Operators open a data logger's USB and memory-card port after each flight, and between flights this part keeps rain out of it. The port is an opening 32 by 12 mm with 4 mm corners in a plastic wall 2 mm thick, and is reached from outside, often with gloves on. The part is pushed in and pulled out by hand many times in sun and cold; 15,000 are needed a year.

A part that seals, snaps in and comes out by hand can be one piece of rubber. EPDM stands sun and cold, and is pressed in a three-part mould: one plate for the flange's outer face and the tab, vented at the tab's tip, one for the outside of the skirt and bead, and a core for the hollow.

A skirt 0.15 mm larger than the opening on every side seals against the wall's thickness. Behind the wall a bead stands 0.5 mm proud all round and snaps over the inner edge, then tapers to 0.4 mm under size so that the bung finds its way in. The skirt is hollow, with walls about 1.6 mm thick, so the bead can fold inward both in the port and, once the core is drawn, when the bung is stripped from the mould.

Outside, a flange 1.6 mm thick overlaps the wall by 2 mm and sheds water. A tab that reached 6 mm beyond it, flat on the wall, would leave no gap beneath for a gloved finger. So the tab stands straight out from the flange near one end, 8 mm wide, 12 mm high and 3 mm thick, to be pinched between finger and thumb. It stands over the skirt's end wall, so that a pull draws that end of the bead out first.

The part in CadQuery (millimetres):

```python
"""Logger bung. Its skirt seals in the wall, and its bead snaps behind it"""

import cadquery as cq

COVER_WALL = 2
BUNG_L = 32
BUNG_W = 12


def bung_plan(z, by):
    return (
        cq.Sketch()
        .rect(BUNG_L - 2 * by, BUNG_W - 2 * by)
        .vertices()
        .fillet(4 - by)
        .reset()
        .moved(cq.Location(cq.Vector(0, 0, z)))
    )


bung = cq.Workplane("XY").placeSketch(bung_plan(0, -2)).extrude(1.6)

# pull tab, upright over the skirt's end wall
tab = (
    cq.Workplane("XY", origin=(1.5 - BUNG_L / 2 - 1, 0, 1))
    .rect(3, 8)
    .extrude(13.6 - 1)
    .edges("|Z")
    .fillet(1)
)

skirt = (
    cq.Workplane("XY")
    .placeSketch(
        *[
            bung_plan(z, by)
            for z, by in (
                (0, -0.15),
                (-COVER_WALL, -0.15),
                (-COVER_WALL - 0.3, -0.5),
                (-COVER_WALL - 0.8, 0.4),
            )
        ]
    )
    .loft(ruled=True)
)

hollow = (
    cq.Workplane("XY")
    .placeSketch(bung_plan(0, 1.5), bung_plan(-COVER_WALL - 0.8, 1.3))
    .loft()
)

result = bung.union(tab).union(skirt).cut(hollow)
```
